A small shaft is wanted for the last joint of a robot wrist. It takes the drive from a mitre gear and turns the wave generator of the joint's reducer. Stations are in mm from the crossing point of the mitre gears' axes.

- Mitre gear: 12 mm bore, its back at 31.5, held by a 4 mm cross pin at 26.5. The other gear's shaft comes to within 14 of the crossing point.
- Wave generator: 12 mm bore, from 32 to 46, with a 4 × 12 mm key centred at 39. A 1 mm circlip must hold it in front.
- The reducer's output has a 10 mm hole on the axis, from 60 to 64.5. Six screw heads stand before it, from 55 to 60, and leave 10.5 mm free round the axis.
- Behind that, a pilot bearing of 5 × 11 × 5 mm supports the shaft's tip, from 64.5.
- 3,000 rpm, 0.88 N m peak.
- Runs in grease.
- 300 a year.

Torque enters at the pin and leaves at the key, 12.5 mm further on. The rest of the shaft only reaches the pilot bearing. So it is 12 mm thick up to station 50 and then necks down to 6.4 mm, which passes the 10 mm hole with 1.8 mm all round.

The neck's end is the shoulder for the pilot bearing, whose 5 mm journal ends at 70.5. The inner end stops at 14, like the other shaft's, so the two don't meet.

At the cross hole, the weakest section in torsion, 0.88 N m gives about 4 MPa. Size therefore follows the bores, not strength.

I turn it in 42CrMo4, which keeps the keyseat and pin hole from wearing as the drive reverses. A groove of 11.5 mm diameter at 46 takes the circlip. The 12 mm part is 0.01 undersize, so gear and wave generator slide on by hand.

The part in FreeCAD (millimetres):

```python
"""T input shaft."""

import FreeCAD as App
import Part
from FreeCAD import Vector

KEY_DEPTH = 2.5  # DIN 6885: depth in shaft
EDGE = 0.5
GRIP = 0.015
SLIDE = 0.01  # each small bearing is tight on one ring and has this play on the other
WAVE_BORE = 12
WAVE_LENGTH = 32.5
WAVE_HUB = 14
WAVE_KEY = (4, 12)
T_MITRE_BACK = 32
MITRE_PIN_AT = 26.5
MITRE_PIN = 4
T_CLIP = (11.5, 1)
PILOT_BEARING = (5, 11, 5)
T_CUP_END = T_MITRE_BACK + WAVE_LENGTH

START, SHOULDER, END = 14, 50, 70.5


def step(d, start, end):
    return Part.makeCylinder(d / 2, end - start, Vector(0, 0, start))


def keyseat(width, length, shaft, middle):
    reach, r = (length - width) / 2, (width - GRIP) / 2
    x = shaft / 2 - KEY_DEPTH
    low, high = middle - reach, middle + reach
    outline = Part.Wire([
        Part.Arc(Vector(x, -r, low), Vector(x, 0, low - r), Vector(x, r, low)).toShape(),
        Part.LineSegment(Vector(x, r, low), Vector(x, r, high)).toShape(),
        Part.Arc(Vector(x, r, high), Vector(x, 0, high + r), Vector(x, -r, high)).toShape(),
        Part.LineSegment(Vector(x, -r, high), Vector(x, -r, low)).toShape(),
    ])
    return Part.Face(outline).extrude(Vector(KEY_DEPTH + 0.5, 0, 0))


def clip_groove(d, width, face):
    """The groove of a circlip that bears on a face from one side."""
    end = face + width + 0.1
    return step(d + 8, face, end).cut(step(d, face, end))


# Turned steps, with the proud edges broken
body = step(WAVE_BORE - SLIDE, START, SHOULDER)
body = body.makeChamfer(EDGE, [e for e in body.Edges if isinstance(e.Curve, Part.Circle)])
neck = step(6.4, SHOULDER, T_CUP_END)
pilot = step(PILOT_BEARING[0] - SLIDE, T_CUP_END, END)
pilot = pilot.makeChamfer(EDGE, [e for e in pilot.Edges
                                 if isinstance(e.Curve, Part.Circle) and e.Curve.Center.z > END - EDGE])
shaft = body.multiFuse([neck, pilot]).removeSplitter()

shaft = shaft.cut(clip_groove(*T_CLIP, T_MITRE_BACK + WAVE_HUB))
shaft = shaft.cut(keyseat(*WAVE_KEY, WAVE_BORE, T_MITRE_BACK + WAVE_HUB / 2))

# Cross pin
shaft = shaft.cut(Part.makeCylinder(MITRE_PIN / 2, WAVE_BORE, Vector(-WAVE_BORE / 2, 0, MITRE_PIN_AT), Vector(1, 0, 0)))

result = shaft.removeSplitter()
Part.show(result)
```
